Last gear and output shaft of a car servo, in one part. Heights start at its underside.

- Driving pinion: 12 teeth, module 0.5, 20 degrees, shift +0.3, axis 11.0 mm away, heights 2.05 to 6.15. The pinion's own wheel, 15.3 mm across, turns with it at 6.15 to 8.35 and reaches to 3.36 mm from this part's axis. The housing is 17.3 mm wide inside, and opposite the pinion its roof slopes down to 5.96 at the rim of this part's wheel.
- Lower bearing, 9 mm outside, 0 to 3, on a fixed boss inside it.
- Upper bearing, 6 mm bore, 8.75 to 11.75; a 6 mm shaft seal above.
- Horn: 25-tooth spline, 5.9 mm across, from 14 to 17.5, with an M3 screw.
- Sensor coupler: a 7.28 mm disc with two flats, at 3.2 to 5; it must enter one way only. The flats lie 2.25 mm from the axis on the stop pin's side and 1.75 mm on the other. They are the backs of two jaws that hold the potentiometer's 3 mm shaft, which ends at 5.3.
- Stop: a 2 x 5 mm spring pin, 5.6 mm from the axis, meets posts that begin at 6.25.

Stall: 0.78 N m, 78 N sideways at the tip, 139 N on the pin. Water reaches the spline. 30,000 a year.

A fine spline, a keyed recess and an off-centre hole are slow to cut but come free from a mould, so the blank is metal-injection moulded. Thread and seats are then turned, and the 32 teeth hobbed. After hardening to 50 HRC both bearing seats are ground. Stainless 420 hardens that far and stands splashes at the open end.

The lower bearing sits in a 9.005 mm pocket inside the 11 mm hub, which saves its height. The shaft is 5.995 mm at the upper bearing, a slip fit. In a plain pocket the grinding wheel's rounded edge would leave a fillet at the floor, where the bearing's own corner clears only 0.15 mm. So a groove 0.4 mm wide and 9.2 mm across lets the wheel run out there, at 2.6 to 3, turned before hardening; it lies inside the gear's wheel and leaves 2.6 mm to the tooth roots and 0.35 mm under the stop pin's hole.

The wheel is 4 mm thick and 16.7 mm over its teeth, whose upper corners are chamfered 0.4 mm. The spring pin sits 2.5 mm deep and stands out as far. The recess has its flats off centre, so the coupler can't be reversed.

The weakest shaft section is the spline's root, 5.3 mm with a 3 mm hole. There 0.78 N m and 78 N x 3.5 mm combine to under 60 MPa, so the teeth's contact pressure decides the steel, not the shaft.

The part in CadQuery (millimetres):

```python
"""Output gear. The spline is too fine for the shop's hobs, so it is moulded with the blank instead of formed on turned bar"""

import math
import cadquery as cq

ENTRY = 0.3
MESH_4 = (0.5, 12, 32, 0.3, 0.03)
PINION_THINNING = 0.01  # the wheel's teeth give the rest of the backlash
PRESSURE_ANGLE = 20


def wheel_of(mesh):
    return dict(module=mesh[0], teeth=mesh[2], shift=-mesh[3], backlash=mesh[4] - PINION_THINNING)


def tip_d(gear):
    return gear["module"] * (gear["teeth"] + 2 + 2 * gear["shift"])


SLIP = 0.005
LEAD_IN = 0.15
LOWER_BEARING, UPPER_BEARING = (5, 9, 3), (6, 10, 3)  # MR95 and MR106: bore, outside, width; at stall they carry at most 139 and 171 N, of static ratings near 170 and 215
POCKET_D, SHAFT_D = LOWER_BEARING[1] + SLIP, UPPER_BEARING[0] - SLIP
HUB_D, HUB_H, OUTPUT_WHEEL_T, TIP_CHAMFER, NECK_D, NECK_TOP = 11, 1.85, 4, 0.4, 6.4, 8.75
RELIEF_W, SPLINE_FROM, OUTPUT_L = 0.5, 14, 17.5
SPLINE_TEETH, SPLINE_D, SPLINE_ROOT_D, SPLINE_LAND = 25, 5.9, 5.3, 0.12  # Futaba 25-tooth spline
NOSE_D, NOSE_L = 5.2, 0.5  # the chamfer that leads horn, seal and bearing onto the spline
HORN_THREAD, HORN_THREAD_L, HORN_DRILL_L = 3, 6.5, 8.5
POCKET_RELIEF_D = 7.6
POCKET_GROOVE_D, POCKET_GROOVE_W = 9.2, 0.4  # the grinding wheel runs out in it at the pocket's floor
KEY_D = 7.2
KEY_TOP = 5
KEY_PLAY = 0.1
JAW_T = 0.8
JAW_GRIP = 0.1
POT_FLOAT = 0.3
STOP_R = 5.6
STOP_D = 2
STOP_SEAT = 2.5
POT_SHAFT_D = 3
POT_OVER_FLAT = 2.5


def teeth(module, teeth, shift, backlash, z=0, pressure_angle=PRESSURE_ANGLE):
    """An involute gear's section at height z, with a tooth on +X."""
    alpha, pitch = math.radians(pressure_angle), module * teeth / 2
    base, tip, root = pitch * math.cos(alpha), pitch + module * (1 + shift), pitch - module * (1.25 - shift)
    involute = lambda a: math.tan(a) - a
    thickness = module * (math.pi / 2 + 2 * shift * math.tan(alpha)) - backlash
    half = lambda r: thickness / (2 * pitch) + involute(alpha) - involute(math.acos(min(base / r, 1)))
    polar = lambda r, a: (r * math.cos(a), r * math.sin(a))
    radii = [root + (tip - root) * k / 4 for k in range(5)]
    step = 2 * math.pi / teeth
    section = cq.Workplane("XY", origin=(0, 0, z)).moveTo(*polar(root, -half(root)))
    for k in range(teeth):
        a = k * step
        section = (
            section.spline([polar(r, a - half(r)) for r in radii[1:]], includeCurrent=True)
            .threePointArc(polar(tip, a), polar(tip, a + half(tip)))
            .spline([polar(r, a + half(r)) for r in radii[-2::-1]], includeCurrent=True)
            .threePointArc(polar(root, a + step / 2), polar(root, a + step - half(root)))
        )
    return section.close()


def half_section(points):
    """A closed (radius, height) profile in the XZ plane, to revolve."""
    return cq.Workplane("XZ").polyline(points).close()


def seat(d, mouth, floor):
    """A blind round seat from mouth to floor, with a lead-in."""
    r = d / 2
    return half_section([(0, mouth), (r + LEAD_IN, mouth), (r, mouth + math.copysign(LEAD_IN, floor - mouth)), (r, floor), (0, floor)]).revolve()


def key_plan(d, play):
    """The coupler's outline, or with play its recess: a disc between the backs of the two jaws."""
    back = (POT_SHAFT_D - JAW_GRIP) / 2 + JAW_T + play
    width = POT_OVER_FLAT - JAW_GRIP + 2 * (JAW_T + play)
    return cq.Sketch().circle(d / 2).push([(width / 2 - back, 0)]).rect(width, d + 1, mode="i").reset()


def coupler_recess():
    """The keyed recess in the output gear, with room above it for the end of the potentiometer's shaft."""
    shaft_room = cq.Workplane("XY").circle(POT_SHAFT_D / 2 + 0.2).extrude(KEY_TOP + 2 * POT_FLOAT)
    return cq.Workplane("XY").placeSketch(key_plan(KEY_D, KEY_PLAY)).extrude(KEY_TOP).union(shaft_room)


def spline_corners():
    """The serration that a horn is pushed onto: straight flanks, with a land at tip and root."""
    step, tip, root = 2 * math.pi / SPLINE_TEETH, SPLINE_D / 2, SPLINE_ROOT_D / 2
    tooth = [(tip, -SPLINE_LAND / SPLINE_D), (tip, SPLINE_LAND / SPLINE_D), (root, step / 2 - SPLINE_LAND / SPLINE_ROOT_D), (root, step / 2 + SPLINE_LAND / SPLINE_ROOT_D)]
    return [(r * math.cos(k * step + a), r * math.sin(k * step + a)) for k in range(SPLINE_TEETH) for r, a in tooth]


def spline():
    """The spline with its chamfered end."""
    chamfer = half_section([(NOSE_D / 2, OUTPUT_L), (SPLINE_D - NOSE_D / 2, OUTPUT_L - 2 * NOSE_L), (SPLINE_D - NOSE_D / 2, OUTPUT_L)]).revolve()
    return cq.Workplane("XY", origin=(0, 0, SPLINE_FROM)).polyline(spline_corners()).close().extrude(OUTPUT_L - SPLINE_FROM).cut(chamfer)


def stop_hole():
    return seat(STOP_D, 0, -STOP_SEAT).translate((-STOP_R, 0, HUB_H + OUTPUT_WHEEL_T))


wheel_top, tip_r, shaft_r, pocket_r = HUB_H + OUTPUT_WHEEL_T, tip_d(wheel_of(MESH_4)) / 2, SHAFT_D / 2, POCKET_D / 2

wheel = teeth(**wheel_of(MESH_4), z=HUB_H).extrude(OUTPUT_WHEEL_T)
# The teeth's upper corners are chamfered, to pass under the slope of the housing's roof
wheel = wheel.cut(half_section([(tip_r - TIP_CHAMFER, wheel_top), (tip_r + TIP_CHAMFER, wheel_top - 2 * TIP_CHAMFER), (tip_r + TIP_CHAMFER, wheel_top)]).revolve())

# Hub, neck and the seat of the upper bearing, which rises from the spline's tips by a cone
hub = half_section([(0, 0), (HUB_D / 2, 0), (HUB_D / 2, wheel_top), (NECK_D / 2, wheel_top), (NECK_D / 2, NECK_TOP), (shaft_r - 0.1, NECK_TOP),
                    (shaft_r - 0.1, NECK_TOP + RELIEF_W), (shaft_r, NECK_TOP + RELIEF_W), (shaft_r, SPLINE_FROM - NOSE_L), (SPLINE_D / 2, SPLINE_FROM), (0, SPLINE_FROM)]).revolve()

# Pocket of the lower bearing, with the groove at its floor, and the recess that keys the coupler
pocket = half_section([(0, 0), (pocket_r + ENTRY, 0), (pocket_r, ENTRY), (pocket_r, LOWER_BEARING[2] - POCKET_GROOVE_W),
                       (POCKET_GROOVE_D / 2, LOWER_BEARING[2] - POCKET_GROOVE_W), (POCKET_GROOVE_D / 2, LOWER_BEARING[2]), (POCKET_RELIEF_D / 2, LOWER_BEARING[2]),
                       (POCKET_RELIEF_D / 2, LOWER_BEARING[2] + 0.1), (0, LOWER_BEARING[2] + 0.1)]).revolve()
gear = wheel.union(hub).union(spline()).cut(pocket).cut(coupler_recess())

# M3 for the horn's screw, and the stop pin's hole
horn_hole = half_section([(0, OUTPUT_L), (HORN_THREAD / 2 + 0.15, OUTPUT_L), (HORN_THREAD / 2, OUTPUT_L - 0.15), (HORN_THREAD / 2, OUTPUT_L - HORN_THREAD_L), (1.25, OUTPUT_L - HORN_THREAD_L),
                          (1.25, OUTPUT_L - HORN_DRILL_L), (0, OUTPUT_L - HORN_DRILL_L - 0.75)]).revolve()
gear = gear.cut(horn_hole).cut(stop_hole())

result = gear
```
